A robotic little finger bends its outer segment through a link inside the first one, which must push with up to 50 N. With the knuckle's axis as datum and x along the first segment, the link starts on a fixed 2 mm pin 3.3 mm away at 210° and ends on a 2 mm screw 6.3 mm from the second hinge, which lies at x 33.5 mm; in the open hand that screw stands 10° forward of square. It runs in a slot 1.9 mm wide, past the knuckle's own 2 mm screw and a 4 mm boss round the second hinge, whose axis comes within 2.6 mm of the line between the link's ends when the finger is closed; five a year.

The open hand fixes the length: from pin to screw it is 38.27 mm. The slot fixes the thickness at 1.5 mm, with 0.2 mm on each side.

A straight bar would foul twice. Near the pin it would run into the knuckle's screw, so the bar dips 1.8 mm below the line there. At the closed second hinge, a bar 2.2 mm wide would cut about 0.5 mm into the boss, so it rises 1.6 mm over it.

The dip turns the push into bending: 50 x 1.8 / 1.21 = 74 MPa, plus 15 MPa of compression. That is little for hard-rolled 301 strip, which also stays flat in so narrow a slot.

Strip is cut by laser to this outline without tooling. Inside corners get a 1.2 mm radius. The two eyes are drilled and reamed to 2.03 mm in a jig, as their play shows up enlarged at the fingertip.

The part in OpenSCAD (millimetres):

```openscad
// Little strut. The origin lies on the fixed pin's axis, not the knuckle's; x runs to the far screw and y away from the palm.

$fn = 96;

STRUT_T = 1.5;
PIVOT = 2.03;
LENGTH = 33.5;
ANCHOR = 3.3 * [cos(210), sin(210)];
KNEE = [2.9, -1.8];
STRUT = 2.2;
HOOK = 10;
CRANK = [0, 6.3];  // linkage points are [x, z], from the hinge that they lie by
ANCHOR_EYE = 3.9;
CRANK_EYE = 4.4;
STRUT_R = 1.2;
STRUT_HUMP = [-6, 1.6];
eps = 0.01;

// A point of a side view, turned toward the palm about its hinge.
function bent(point, angle) = [
    point.x * cos(angle) + point.y * sin(angle),
    point.y * cos(angle) - point.x * sin(angle)
];

strut_length = norm([LENGTH, 0] + bent(CRANK, HOOK) - ANCHOR);

// Each eye's place, outside and bore.
strut_eyes = [[0, ANCHOR_EYE, PIVOT], [strut_length, CRANK_EYE, PIVOT]];

// Two circles and the web between their tangents.
module link(a, b, r) {
    hull() {
        translate(a) circle(r);
        translate(b) circle(r);
    }
}

module strut_outline() {
    far = [strut_length, 0];
    points = [[0, 0], KNEE, far + STRUT_HUMP, far];

    offset(r = -STRUT_R) offset(r = STRUT_R) union() {
        for (i = [0 : len(points) - 2])
            link(points[i], points[i + 1], STRUT / 2);
        for (eye = strut_eyes)
            translate([eye[0], 0]) circle(d = eye[1]);
    }
}

difference() {
    linear_extrude(STRUT_T) strut_outline();
    for (eye = strut_eyes)
        translate([eye[0], 0, -eps]) cylinder(d = eye[2], h = STRUT_T + 2 * eps);
}
```
